A robot's base has a connector box closed by a steel plate, and grinding dust and oil mist must stay out of it. Design the seal between plate and box; 200 are needed a year.

All positions are from the centre of the opening:
- The plate is 380 x 210 mm and 4 mm thick, with corners of R10.
- The opening in the cast box is 328 x 160 mm, with corners of R20. Cables pass through it, so nothing may stand into it.
- Eight M6 screws hold the plate, at ±60 and ±178 mm along its length and ±93 mm across it.
- The rim of the box is left as cast, and its face may wander by 0.5 mm either way.
- The plate is to stand 2 mm off the rim on average. Only the seal lies between them, and thread locker keeps the screws where they are set.
- The plate comes off for service and goes back on by hand tools.

An as-cast rim rules out a thin, hard gasket: with a gap that varies from 1.5 to 2.5 mm, it would touch only the high spots. Closed-cell foam of nitrile rubber (NBR) follows the skin, lets no mist through its pores and withstands oil, in which EPDM foam would swell. At 3 mm thick it is squeezed by a third on average, and still by 0.5 mm where the gap is widest.

Nothing but the foam stops the plate, so the screws must not be driven tight: a tight M6 pulls with about 10 kN, and eight of them would crush the foam flat. Their pitch is 1 mm. With the plate resting on the foam and all the heads just touching it, one and a half turns of each screw bring it from 3 to 1.5 mm off the highest spots, which is 2 mm off the average of a rim that wanders by the full 0.5 mm. On a flatter rim the foam is squeezed by half at most.

The frame fills the strip between the plate's edge and the opening, 380 x 210 outside and 328 x 160 inside, so it is 25 to 26 mm wide. The screws pass through it in eight Ø6.6 holes, which also hold it in place while the plate goes on. At least 8.7 mm of foam is left outside each hole and 9.7 mm inside, so the seal runs unbroken on both sides of every screw.

It is flat and has one thickness, so a knife plotter cuts it from sheet. At 200 a year that saves making a cutting die. A laser is ruled out: nitrile foam is often blended with PVC, which gives off hydrogen chloride when it burns.

The part in build123d (millimetres):

```python
"""Plate gasket."""

from build123d import *

CLEAR = {3: 3.4, 4: 4.5, 5: 5.5, 6: 6.6, 8: 9, 10: 11, 12: 13.5, 16: 17.5}
PLATE_SIZE = (380, 210)
PLATE_HOLES = [(y, z) for y in (-178, -60, 60, 178) for z in (-93, 93)]
PLATE_MOUTH = (328, 160)
GASKET_T = 3
size = PLATE_SIZE
window = PLATE_MOUTH
corner = 20
holes = PLATE_HOLES
screw = 6

with BuildPart() as frame:
    with BuildSketch():
        RectangleRounded(*size, 10)
        RectangleRounded(*window, corner, mode=Mode.SUBTRACT)
        with Locations(*holes):
            Circle(CLEAR[screw] / 2, mode=Mode.SUBTRACT)
    extrude(amount=GASKET_T)

result = frame.part
```
